- Two of these carry the upper plate of a work fixture above its lower plate, at left and right.
- Both plates are 205 x 228 mm. The gap between them is 70 mm.
- Fixing points in both plates: 93 mm either side of the middle, 95 mm ahead and behind. The lower plate is 10 mm thick, the upper 12 mm.
- On top: 5 kg of work, and a screwdriver pressing with about 45 N.
- The fixture moves front to rear only, at up to 12 m/s².
- A long key must reach the middle of the lower plate from above, and hands the space between from front and rear.
- The operator handles the fixture daily; it must not scratch painted housings.
- 1,200 a year.

The fixture accelerates only front to rear, so a wall standing along that direction is loaded in its own plane. Work and upper plate, about 5.5 kg, at 12 m/s² give 66 N; acting some 100 mm up, over screws 190 mm apart, that is some 35 N of pull, shared by two walls. Front and rear stay open for hands.

Each wall is a plain strip of phenolic laminate, 10 mm thick, 220 long and 70 high. It is light and kind to paint. Upper and lower edges are alike, each with two M4 threads 190 mm apart and 12 mm deep, so there is no wrong way up. Threads in the edge of a laminate can split it; 10 mm leaves 3 mm of material on each side.

Sideways the pair is much less stiff, which is acceptable because no drive pushes that way. Strips are routed from sheet and tapped in a jig.

The part in FreeCAD (millimetres):

```python
"""Fixture wall."""

import FreeCAD as App
import Part
from FreeCAD import Vector

Y = Vector(0, 1, 0)
Z = Vector(0, 0, 1)
BOTH = (-1, 1)
PITCH = {3: 0.5, 4: 0.7, 5: 0.8, 6: 1, 8: 1.25}
FIX_T = 10
FIX_RIB_L = 220
FIX_SCREW_Y = 95
FIX_WALL_H = 70


def drill(shape, d, spots, way, depth):
    return shape.cut([Part.makeCylinder(d / 2, depth, spot, way) for spot in spots])


def tap(shape, m, spots, way, depth):
    """Blind tapped holes, with the core drilled three pitches further."""
    shape = drill(shape, m, spots, way, depth)
    return drill(shape, m - PITCH[m], spots, way, depth + 3 * PITCH[m])


def pair(apart, way, middle=Vector()):
    return [middle + way * (s * apart / 2) for s in BOTH]


height = FIX_WALL_H

rib = Part.makeBox(FIX_T, FIX_RIB_L, height, Vector(-FIX_T / 2, -FIX_RIB_L / 2, 0))
for z, way in ((0, Z), (height, Z * -1)):
    rib = tap(rib, 4, pair(2 * FIX_SCREW_Y, Y, Z * z), way, 12)

result = rib.removeSplitter()
Part.show(result)
```
